Behind its battery a robot vacuum has a small sprung wheel, 20 mm across and 11 mm wide, on a 3 mm axle, 16 mm long and 10 mm above the floor. The part that holds it slides vertically, 6 mm down and 8 mm up. Its guide well is 17.7 mm wide and reaches 19.35 mm ahead of the axle and 13.35 mm behind; the roof is 33.5 mm above the floor. In the roof, an 11.4 mm recess for a 9 mm spring goes up to 43 mm, and a 6.2 mm hole leads on through 2.4 mm of wall, above which a washer can stop the downward travel. When the robot crosses a 12 mm door sill, runners ahead hold the sill's edge 7 mm above the robot's own floor line, and the part must pass this edge on to the wheel. It carries up to 21 N amid dust and hair. We need 100,000 a year.

A plain fork would let the sill's edge strike its front wall. This one has a nose that slopes at 40°, from 13.4 mm above the floor down to 4 mm. While the runners hold the edge of a 12 mm sill at 7 mm, the floor lies 5 mm below the robot's floor line, and the sprung wheel drops to it. The edge therefore meets the fork 12 mm above the wheel's foot, 1.4 mm below the top of the slope, pushes the fork up and reaches the wheel. Behind the nose the cheeks rise to 7 mm.

ABS is enough. The two 2.4 mm cheeks carry the axle. They stand 12.2 mm apart, so the 16 mm pin bears on 1.9 mm of each, and 21 N / (2 × 1.9 × 3 mm) is only 1.8 MPa. The axle's holes are 2.91 mm, a press fit for the 3 mm pin, and two slides in the mould core them.

The body is 32 × 17 mm and runs in the well with 0.35 mm a side. A 5.6 mm stem guides it through the roof's hole and centres the spring. The stem's top, at 51.4 mm, takes a screw and washer, which land on the roof after 6 mm of drop; the body's own top, at 25.5 mm, stops it after 8 mm of rise. The stem is cored from both ends so that it doesn't sink.

The part in CadQuery (millimetres):

```python
"""Rear fork."""

from math import cos, radians, sin
import cadquery as cq

WALL = 2.4
DRAFT = 0.6
COVE = 1.2
PILOT = 2.3
PILOT_DEPTH = 8


def polar(centre, radius, angle):
    return centre[0] + radius * cos(radians(angle)), centre[1] + radius * sin(radians(angle))


STRUT_SIZE = (19, 13, 17)
REAR_WHEEL_D = 20
STRUT_RANGE = (-6, 8)
FORK_Z, STRUT_ROOF, STEM_D, AXLE_HOLE = (7, 25.5), 43, 5.6, 2.91
FORK_RAMP, FORK_SOLE = 40, (-7.8, -2.8, 4)  # the sole under the nose: from and to, along x from the axle, and its height


def fork_plan():
    """The rear fork from above, about its middle."""
    ahead, behind, width = STRUT_SIZE
    return (
        cq.Sketch()
        .rect(ahead + behind, width)
        .vertices("<X")
        .fillet(3)
        .reset()
        .vertices(">X")
        .fillet(5)
        .reset()
    )


(ahead, behind, width), (z0, z1), (toe, heel, sole) = STRUT_SIZE, FORK_Z, FORK_SOLE
top = STRUT_ROOF + WALL - STRUT_RANGE[0]
nose = polar((toe, sole), ahead, 180 - FORK_RAMP)
middle = (behind - ahead) / 2

body = (
    cq.Workplane("XY", origin=(middle, 0, sole))
    .placeSketch(fork_plan())
    .extrude(z1 - sole, taper=DRAFT)
    .faces(">Z")
    .edges()
    .fillet(2 * COVE)
)
hollow = (
    cq.Workplane("XY", origin=(middle, 0, sole))
    .placeSketch(cq.Sketch().rect(ahead + behind - 4, 12.2).vertices().fillet(2).reset())
    .extrude(z1 - WALL - sole, taper=DRAFT)
    .faces(">Z")
    .edges()
    .fillet(COVE)
)
underside = (
    cq.Workplane("XZ")
    .polyline([nose, (toe, sole), (heel, sole), (-heel, z0), (behind + 1, z0), (behind + 1, 0), (nose[0], 0)])
    .close()
    .extrude(width, both=True)
)

# The stem and its pilot hole have their true size at the top
stem = cq.Workplane("YX", origin=(0, 0, top)).circle(STEM_D / 2).extrude(top - z1 + 0.5, taper=-DRAFT)
pilot = cq.Workplane("YX", origin=(0, 0, top)).circle((PILOT + 0.1) / 2).extrude(PILOT_DEPTH, taper=1)
core = cq.Workplane("XY", origin=(0, 0, z1 - WALL)).circle(3 / 2).extrude(top - 10 - (z1 - WALL), taper=1)
axle = cq.Workplane("XZ").center(0, REAR_WHEEL_D / 2).circle(AXLE_HOLE / 2).extrude(width, both=True)

result = body.cut(hollow).cut(underside).union(stem).cut(pilot).cut(core).cut(axle)
```
